A spray bar hangs from a 12 mm rod under each drone motor and must swivel 90° each way by hand. This part sits on the rod's top end, keeps it from falling out, stops the swivel and holds it at 0 and 90° against 0.7 N m.

It works in a chamber 18 mm across and 8.2 mm deep; depths are from the chamber's roof. A wave spring, 13 x 17.5 mm and 2.2 mm high, presses down from the roof with 48 N and can give another 0.9 mm. The floor has four radial V notches, 90° apart and 45° off the arm's axis, 0.8 mm deep with 55° flanks. Along the arm, on the side toward the drone's middle, the chamber widens to a half-round track of 11.9 mm radius, whose end faces lie 3.5 mm past the rod's axis. The rod has a 3 mm cross hole 5.2 mm down, along the arm. Spray may get in. 4,000 a year.

Teeth, a stop and a bore in one small piece make this a moulding, in PA6-GF30 for wear and strength.

The body is 17.7 mm across and 6 mm high, which fills the chamber's depth under the spring. Four V ridges, 0.8 mm high, drop into the notches. They sit at a mean radius of 7.4 mm, so with a friction angle of 14° they hold 48 N x 7.4 mm x tan(55° + 14°) = 0.9 N m. To turn the bar, the ridges climb 0.8 mm, within the spring's 0.9.

A tab 7 mm wide reaches 11 mm from the axis into the track. Half its width is 3.5 mm, so its flank meets an end face at 90° either way.

The rod's cross hole points along the tab, where there is most material round a spring pin. That hole is drilled in a jig after moulding.

The part in CadQuery (millimetres):

```python
"""Rod head. Pinned on the rod, it ends the swivel with a tab. A spring of 48 N holds its teeth in the notches of the chamber's floor,
at 0 and 90 degrees, up to 0.9 N m. Its top is at z = 0."""

import cadquery as cq

CORE_DRAFT = 0.6
BOND_PLAY = 0.15
ROD_D = 12
ROD_HEAD_D = 17.7
ROD_HEAD_T = 6
ROD_TAB = (11, 7)
ROD_PIN = 3
DETENT_H = 0.8
DETENT_FLANK = 55


def detent_teeth(d, z):
    """Four V ridges that hang from that height, within that diameter."""
    base = cq.Workplane("XY", origin=(0, 0, z))
    ridges = (
        base.polarArray((3 + d) / 2, 45, 360, 4)
        .rect(d - 3, 2.4)
        .extrude(-DETENT_H, taper=90 - DETENT_FLANK)
    )
    return ridges.intersect(base.circle(d / 2).extrude(-DETENT_H, taper=10))


head = cq.Workplane("XY").circle(ROD_HEAD_D / 2).extrude(-ROD_HEAD_T, taper=CORE_DRAFT)
tab = (
    cq.Workplane("XY")
    .center(-ROD_TAB[0] / 2, 0)
    .rect(*ROD_TAB)
    .extrude(-ROD_HEAD_T, taper=CORE_DRAFT)
)
rod_bore = (
    cq.Workplane("XY", origin=(0, 0, -ROD_HEAD_T - DETENT_H))
    .circle((ROD_D + BOND_PLAY) / 2)
    .extrude(ROD_HEAD_T + DETENT_H, taper=-CORE_DRAFT)
)
pin_hole = (
    cq.Workplane("YZ", origin=(0, 0, -ROD_HEAD_T / 2))
    .circle(ROD_PIN / 2)
    .extrude(ROD_D, both=True)
)

result = (
    head.union(tab)
    .union(detent_teeth(ROD_HEAD_D - 0.4, -ROD_HEAD_T))
    .cut(rod_bore)
    .cut(pin_hole)
)
```
